Two contracting wire coils drive a soft robot, one toward the nose and one toward the tail, and this block at mid-body anchors all four of their ends and the supply cable. The datum lies midway between the coil axes, which are 4 mm apart.

The rubber body, 10 mm wide, is cast round the block. Its upright seats, 8 by 3 mm, stand 2.35 mm ahead and behind; leg tips are 1.6 mm below and the back's top 5.7 mm above. Each coil end has a live metal terminal with a 1.4 mm barrel, 1.8 long, and a 2 mm flange, 0.4 thick, pulled outward with 0.39 N. Terminals must come out from below, and a silicone stopper, 0.5 mm longer than the opening, is squeezed in to shut it under them. Lamp leads pass upward along the middle. The cable, 0.3 mm thick with a thread as its core, leaves sideways through a sleeve of 1.2 mm and may be tugged with 1 N. Coils run hot. Ten blocks a year are wanted.

Four live terminals in one small part call for an insulator, and ten a year don't pay for a tool. The block is printed in a resin for 120 °C. It is cured hot right through, or it would keep the silicone from curing.

A window of 3.1 by 6.6 mm, open below, leaves end walls of 0.8 mm. Holes of 1.5 mm take the barrels, and the flanges bear on the inside. A 1 mm slit through the walls passes the lamp leads, and a hoop on top ties the two sides together again.

The hoop, 8.4 mm wide and 3 high, also locks the block in the back: rubber runs through its eye of 6 by 1.6 mm. Printing on an end wall keeps supports out of the eye.

The cable's thread is knotted and potted in a recess 1.6 mm wide, behind a 0.8 mm throat. Beyond it a 2.5 mm boss holds the sleeve 3 mm deep in a chamfered socket.

The part in CadQuery (millimetres):

```python
"""Anchor block. Its origin lies between the coil channels. The terminals sit in the end walls of its window, and the tether leaves by a boss on the far wall."""

import cadquery as cq

WIDTH = 10
LEG_PITCH = 4.7
BORE_D = 1.5
COIL_Y = 2
SLIT_W = 1
SEAT_W = 8
SEAT_H = 3
SEAT_T = 0.8  # of the wall that bears on a seat
PLAY = 0.1
PAD_DEPTH = 2.6  # of the block, at the flanks
PAD_R = 1.5
WINDOW_L = LEG_PITCH - 2 * SEAT_T
WINDOW_W = 6.6
HOOP_W = 8.4
HOOP_H = 3
HOOP_EYE_W = 6
HOOP_EYE_H = 1.6
TETHER_Z = 0.2  # above the axes of the coil channels
KNOT_D = 1.6  # the thread's knot and the leads are potted in a recess of the anchor block
KNOT_L = 0.9
THROAT_D = 0.8  # passes the tether, and leaves a shoulder for the knot and one for the sleeve
THROAT_L = 0.6
SLEEVE_IN = 3  # bonded in a boss on the far flank
SOCKET_D = 1.3
SOCKET_CHAMFER = 0.3
BOSS_D = 2.5
LOW = (True, True, False)

BOSS_END = THROAT_L + SLEEVE_IN


def tether_way(offset=0):
    """On the floor of the knot's recess, with Z outward."""
    return cq.Workplane("ZX", origin=(0, WINDOW_W / 2 + KNOT_L + offset, TETHER_Z))


def anchor_hoop():
    """In the frame of the anchor block. It bridges the slit, and ties the block's two sides together."""
    upper = cq.Workplane("XY", origin=(0, 0, SEAT_H / 2)).box(2 * LEG_PITCH, 2 * HOOP_W, 2 * HOOP_H, centered=LOW)
    return (
        cq.Workplane("YZ", origin=(0, 0, SEAT_H / 2))
        .ellipse(HOOP_W / 2, HOOP_H)
        .ellipse(HOOP_EYE_W / 2, HOOP_EYE_H)
        .extrude(LEG_PITCH / 2, both=True)
        .intersect(upper)
    )


block = (
    cq.Workplane("XY", origin=(0, 0, SEAT_H / 2 - PAD_DEPTH))
    .box(LEG_PITCH, WIDTH, PAD_DEPTH, centered=LOW)
    .edges("|Y and <Z")
    .fillet(PAD_R)
    .union(cq.Workplane("XY").box(LEG_PITCH, SEAT_W + PLAY, SEAT_H))
    .cut(cq.Workplane("XY").box(WINDOW_L, WINDOW_W, SEAT_H))
)

# The slit and the coil channels run on through its end walls
channels = (
    cq.Workplane("YZ")
    .pushPoints([(-COIL_Y, 0), (COIL_Y, 0)])
    .circle(BORE_D / 2)
    .extrude(LEG_PITCH / 2, both=True)
)
block = (
    block.cut(cq.Workplane("XY").box(LEG_PITCH, SLIT_W, SEAT_H))
    .cut(channels)
    .union(anchor_hoop())
)

block = (
    block.union(tether_way().circle(BOSS_D / 2).extrude(BOSS_END))
    .cut(tether_way().circle(THROAT_D / 2).extrude(THROAT_L))
    .cut(tether_way().circle(KNOT_D / 2).extrude(-KNOT_L))
    .copyWorkplane(tether_way(BOSS_END))
    .cskHole(SOCKET_D, SOCKET_D + 2 * SOCKET_CHAMFER, 90, depth=SLEEVE_IN)
)

result = block
```
